- Job: fix a ball-spline nut to the rotating hub above it, on the hub's axis, so that a robot's tool turns true.
- Datum: the hub's lower face, on the axis.
- The hub's flange is 65.98 mm in diameter and reaches 5 mm or more upward, with four M5 threads on a 52 mm circle at 45°.
- The nut's flange lies against the hub: 65 mm across, 9 mm thick, with matching holes. This rim isn't accurate. The accurate surface is the nut's body below, 41.98 mm across.
- Nut to hub: no more than 0.02 mm off centre.
- A fixed housing with a 73 mm bore surrounds the hub and the nut's flange.
- Screws come from below, M5 x 25, and may enter the hub by 8 mm.
- Load: 40 N m of torque, 410 N sideways on the nut.
- One per robot, 150 a year.

The nut can only be centred by its body, and the hub only by its rim, so one piece has to reach from one to the other: a cup. Its floor has a 42 mm bore for the body; its wall has a 66 mm bore that slides 5 mm up over the hub. Each fit has 0.02 mm of play, so the two together allow 0.02 mm off centre. Both bores are ground in one grip, or their own offset would add to that. The play takes all that is allowed, so neither bore may come out over size: 42 and 66 mm, each +0/-0.01 mm.

The nut's flange lies inside with 0.5 mm round its rim, so it can't disturb the centring. The 8 mm floor clamps it against the hub; with 9 mm of flange, the M5 x 25 screws keep 8 mm of thread.

Outside it is 71 mm, which leaves a 2.5 mm wall and 1 mm to the housing. C45 keeps so thin a wall stiff and takes the grinding well. It is turned from bar.

The model, in build123d:

```python
"""Nut carrier. Its underside is z = 0; the brief's datum, the hub's lower face, lies at z = 17."""

import math
from build123d import *

def circle_of(d, count, start=0.0, x=0.0):
    """Places on a bolt circle."""
    turns = [math.radians(start + 360 * k / count) for k in range(count)]
    return [(x + d / 2 * math.cos(t), d / 2 * math.sin(t)) for t in turns]


CLEAR = {3: 3.4, 4: 4.5, 5: 5.5, 6: 6.6, 8: 9.0}
LEAD_IN = 0.5  # chamfer of every seat and spigot
SLEEVE_D = 42
SLEEVE_FLANGE_T = 9
SLEEVE_HOLES = circle_of(52, 4, 45)
HUB_FLANGE_D = 66
CUP_D, CUP_FLOOR, CUP_PILOT = 71, 8, 5
AXIS = [(0, 0)]
ON_BASE = (Align.CENTER, Align.CENTER, Align.MIN)


def disc(d, z0, z1, at=AXIS, mode=Mode.ADD, plane=Plane.XY):
    with Locations(*[plane * Pos(x, y, min(z0, z1)) for x, y in at]):
        Cylinder(d / 2, abs(z1 - z0), align=ON_BASE, mode=mode)


def holes(d, z0, z1, at=AXIS, plane=Plane.XY):
    disc(d, z0, z1, at, Mode.SUBTRACT, plane)


def polygon(points, plane=Plane.XY):
    with BuildSketch(plane) as s:
        with BuildLine():
            Polyline(*points, close=True)
        make_face()
    return s.sketch


def stepped(steps, inside=False):
    """The (radius, z) line of turned steps (diameter, from, to), each free corner with its lead-in."""
    line, out = [], -1 if inside else 1
    for k, (d, z0, z1) in enumerate(steps):
        for z, way, j in ((z0, 1, k - 1), (z1, -1, k + 1)):
            drop = out * (d - steps[j][0]) / 2 if 0 <= j < len(steps) else math.inf
            c = LEAD_IN if drop > 2.5 * LEAD_IN and z1 - z0 > 2 * LEAD_IN else 0
            line += [(d / 2 - out * c, z), (d / 2, z + way * c)][::way] if c else [(d / 2, z)]
    return line


def turned(outside, bore=None):
    """The half section of a turned piece."""
    back = stepped(bore, True) if bore else [(0, outside[0][1]), (0, outside[-1][2])]
    return polygon(stepped(outside) + back[::-1], Plane.XZ)


CUP_L = CUP_FLOOR + SLEEVE_FLANGE_T + CUP_PILOT


def cup_steps(stock=0.0):
    return [(CUP_D, 0, CUP_L)], [(SLEEVE_D - 2 * stock, 0, CUP_FLOOR), (HUB_FLANGE_D - 2 * stock, CUP_FLOOR, CUP_L)]


with BuildPart() as p:
    revolve(turned(*cup_steps()), Axis.Z)
    holes(CLEAR[5], 0, CUP_FLOOR, SLEEVE_HOLES)

result = p.part
```
